The moving member of a two-stage sensor mast on a firefighting robot. A lead screw drives it up and down 807 mm inside a fixed square tube. 40 a year.

Heights are taken from the top face of the sliding shoe that carries it (z = 0).
- The fixed tube is 74 mm square inside. A plastic guide at its top, cut to suit this part, needs at least 6 mm all round.
- A 16 mm screw runs up the middle, steadied by a plastic disc that is cut to suit and slides in this part.
- The shoe has a 30 mm high square spigot, also made to suit, with an M5 thread in its front and back faces at z = 15.
- An aluminium end plate for the sensors is welded on at z = 1,002. Aluminium stops, 6 mm thick, are welded on the front and back at z = 147.
- Allow 5 kg for the sensors. At full height a jolt puts 150 N sideways on them, 865 mm above the guide.
- It gets wet and sooty, and must not turn.

It must slide, resist turning and leave its middle open for the screw, so a standard square box section fits the job. I take 60 × 60 × 3 mm in 6063-T6. It leaves 7 mm to the fixed tube, enough for the guide's wall and the stops, and 54 mm inside for the screw and its disc.

Strength isn't the issue: 150 N at 865 mm makes 130 N m, and on this section that is 10 MPa. The length above the guide bends about 1.2 mm, which a camera can live with. Aluminium needs no paint on its sliding faces, welds to the end plate and keeps the tube to 1.9 kg.

The saw cut gives the length of 1,002 mm. The only other features are two 5.5 mm holes, 15 mm from the lower end in opposite faces, for the M5 screws into the spigot. They are drilled in a jig.

The model, in FreeCAD:

```python
"""Lift tube."""

import FreeCAD as App
import Part
from FreeCAD import Vector

MAST_LOW = 1326
MAST_INNER = 60
MAST_WALL = 3
SHOE_Z = 285
SHOE_H = 25
SHOE_SPIGOT = 30
PLATFORM_T = 6
MAST_CAP_T = 8
CLEAR = {3: 3.4, 4: 4.5, 5: 5.5, 6: 6.6, 8: 9, 10: 11, 12: 13.5, 16: 17.5}
Y = Vector(0, 1, 0)


def cross_rod(d, start, way, length):
    return Part.makeCylinder(d / 2, length, start, way)


INNER_Z, INNER_TOP = SHOE_Z + SHOE_H, MAST_LOW - PLATFORM_T - MAST_CAP_T


def square_tube(width, length):
    bore = width - 2 * MAST_WALL
    outer = Part.makeBox(width, width, length, Vector(-width / 2, -width / 2, 0))
    inner = Part.makeBox(bore, bore, length, Vector(-bore / 2, -bore / 2, 0))
    return outer.cut(inner)


def side_holes(shape, d, width, z, depth):
    """A hole into each of the two faces that look along y."""
    for way in (-1, 1):
        shape = shape.cut(cross_rod(d, Vector(0, way * width / 2, z), Y * -way, depth))
    return shape


tube = square_tube(MAST_INNER, INNER_TOP - INNER_Z)
tube = side_holes(tube, CLEAR[5], MAST_INNER, SHOE_SPIGOT / 2, MAST_WALL)

result = tube
Part.show(result)
```
